- Carries an operator's console on the end of a bracket arm.
- Datum: the arm's centre line, and the console's middle. The arm is a level tube, 60 mm high, ending 125 past the console's middle.
- The console's flat back, of 2 mm sheet, is 330 wide and reaches from 35 above the datum to 287 below.
- The only way to its fixings is a window in the console's front, 350 ahead of the back. It spans 139 each side of the middle, from 189 to 273 below.
- Seven cables pass through a 60 mm hole in the back, 135 below. Its rubber grommet grips 12 mm in all.
- Someone may lean on the console's lower edge with 1 kN.
- 40 a year, outdoors.

The grommet grips 12 mm and the console's back takes 2, so the plate is 10 mm thick. That also gives an M8 screw 10 mm of thread, and the plate can be tapped: nobody has to hold a nut behind it.

The four screws lie 100 mm either side of the middle, at 205 and 255 below the arm's centre, straight behind the window, where a long key reaches them. The 60 mm cable hole matches the console's.

The plate is 260 × 305 mm with 12 mm corners. It covers the arm's full height and stays hidden behind the console.

Leaning with 1 kN bends it at the arm's lower edge: 1,000 N × 257 mm / (260 × 10² / 6) = 59 MPa. S355 carries that easily. Laser-cutting gives the outline and the large hole.

CAD program (CadQuery, mm):

```python
"""Console plate.

The console's middle lies at x = 500 and the arm's centre line at y = 225. y points up, and z from the arm's face toward the console.
"""

import cadquery as cq

CONSOLE_X = (335, 665)


def grid(us, vs):
    return [(u, v) for u in us for v in vs]


CONSOLE_HOLE = (500, 90)
GROMMET_D = 60
CONSOLE_BOLTS = grid((400, 600), (-30, 20))


def rect(u0, u1, v0, v1, thickness, r):
    """A plate on XY between two corners, with its upright edges rounded."""
    return (
        cq.Workplane("XY")
        .moveTo((u0 + u1) / 2, (v0 + v1) / 2)
        .rect(u1 - u0, v1 - v0)
        .extrude(thickness)
        .edges("|Z")
        .fillet(r)
    )


def holes(d, points, reach=500):
    return cq.Workplane("XY").pushPoints(points).circle(d / 2).extrude(reach, both=True)


def make_console_plate():
    return (
        rect(CONSOLE_X[0] + 35, CONSOLE_X[1] - 35, -50, 255, 10, 12)
        .cut(holes(8, CONSOLE_BOLTS))
        .cut(holes(GROMMET_D, [CONSOLE_HOLE]))
    )


result = make_console_plate()
```
